Four batteries stand side by side across a warehouse vehicle, and two of these parts hold them down. Take the deck's top face and the vehicle's centre line as datum.

- The row is 509 mm wide; the battery tops are 180 mm above the deck.
- The deck has one M6 thread on each side, 270 mm from the centre line.
- A 6 mm foam pad, 76 x 26 mm, lies on each battery and should be squeezed to about 4 mm.
- A flat temperature sensor, 3.5 mm thick, lies between two pads and must not be crushed.
- Kerbs on the deck hold the batteries lengthwise; total mass is 36 kg.
- The shell leaves room up to 285 mm from the centre line and 196 mm above the deck.
- It comes off with a hand tool when batteries are changed.
- Needed: 3,000 a year.

A strip, bent four times across and with the long edges of its top turned up, spans the whole row with only two screws to undo. It is 2 mm DC01, 28 mm wide, laser cut, bent and zinc plated.

The inside height sets the squeeze. The underside stands 184.2 mm above the deck, so each 6 mm pad would be pressed to 4.2 mm with the feet tight on the deck, if the top stayed flat. The feet thus set the height, whatever the fitter's torque, and the 3.5 mm sensor keeps at least 0.7 mm of air.

A plain flat top is too limp for this. Even a soft foam needs about 10 N a pad for this squeeze, but 1 N under each pad already lifts a flat strip 0.5 mm over the inner batteries, so their pads stay near 5.7 mm and hardly hold. Both long edges of the top are therefore turned up to an overall height of 10 mm, within the 28 mm width and ending 20 mm short of the legs' bends. A 2 mm relief cut at each end keeps the sheet from tearing there. The edges' bends leave 20 mm of the underside flat, so the outer 3 mm along each pad's long sides are pressed a little less. The pads' designer is asked for a soft foam, about 5 kPa at this squeeze. The inner ones then come to about 4.5 mm, where a sponge rubber five times as firm would stay above 5 mm.

The edges stand 194.2 mm above the deck, under the shell. The temperature sensor's lead, 2.5 mm thick, can't cross above them as it does over a flat top, at about 193 mm. The harness's designer is asked to lay it under the straps, 130 to 150 mm from the centre line, where 4.2 mm are free between the pads.

The legs are 512 mm apart inside, which leaves 1.5 mm beside each outer battery. The feet turn outward, where a key reaches the screws from above, and end 279 mm from the centre line, inside the shell. Their holes are 7 mm for M6, to take up the spread of four bends over this width.

The model, in build123d:

```python
"""Battery strap. Heights count from the floor, 110 mm below the deck's top face; y = 0 is the vehicle's centre line."""

from build123d import *

SIDES = (-1, 1)  # left, right
CASTOR_BOSS_Z = 115
DECK_Z = 110
BATTERY_H = 175
BATTERY_Z = CASTOR_BOSS_Z
STRAP_W = 28
STRAP_T = 2
STRAP_Y = 256
STRAP_SCREW_Y = 270
FOAM_FITTED = 4.2
EDGE_H = 10  # overall height of the top's turned-up edges
EDGE_Y = STRAP_Y - STRAP_T - 20  # they end 20 mm short of the legs' bends
RELIEF_W, RELIEF_DEEP = 2, 5  # cuts that free the ends of the edges' bends
CLEAR = {3: 3.4, 4: 4.5, 5: 5.5, 6: 6.6, 8: 9, 10: 11}


def discs(d, places=((0, 0),)):
    with BuildSketch() as outline:
        with Locations(*places):
            Circle(d / 2)
    return outline.sketch


def folded(points, width, t):
    """A strip bent along a centre line in YZ, with inside radii of one thickness."""
    with BuildPart() as strip:
        with BuildSketch(Plane.YZ):
            for side in (Side.LEFT, Side.RIGHT):
                with BuildLine():
                    FilletPolyline(*points, radius=1.5 * t)
                    offset(amount=t / 2, side=side)
                make_face()
        extrude(amount=width / 2, both=True)
    return strip.part


def rods(d, z0, z1, places=((0, 0),)):
    with BuildPart() as bars:
        extrude(Plane.XY.offset(z0) * discs(d, places), amount=z1 - z0)
    return bars.part


BATTERY_TOP = BATTERY_Z + BATTERY_H

low, top, y = DECK_Z + STRAP_T / 2, BATTERY_TOP + FOAM_FITTED + STRAP_T / 2, STRAP_Y + STRAP_T / 2
half = [(y, top), (y, low), (STRAP_SCREW_Y + 9, low)]
x, rim = (STRAP_W - STRAP_T) / 2, BATTERY_TOP + FOAM_FITTED + EDGE_H
with BuildPart() as strap:
    add(folded([(-y, z) for y, z in half[::-1]] + half, STRAP_W, STRAP_T))
    with Locations([(s * STRAP_W / 2, 0, top) for s in SIDES]):  # the flat's edges make way for the turned-up ones and their reliefs
        Box(2 * RELIEF_DEEP, 2 * (EDGE_Y + RELIEF_W), 2 * STRAP_T, mode=Mode.SUBTRACT)
    add(folded([(-x, rim), (-x, top), (x, top), (x, rim)], 2 * EDGE_Y, STRAP_T).rotate(Axis.Z, 90))
    add(rods(CLEAR[6] + 0.4, DECK_Z, DECK_Z + STRAP_T, [(0, s * STRAP_SCREW_Y) for s in SIDES]), mode=Mode.SUBTRACT)

result = strap.part
```
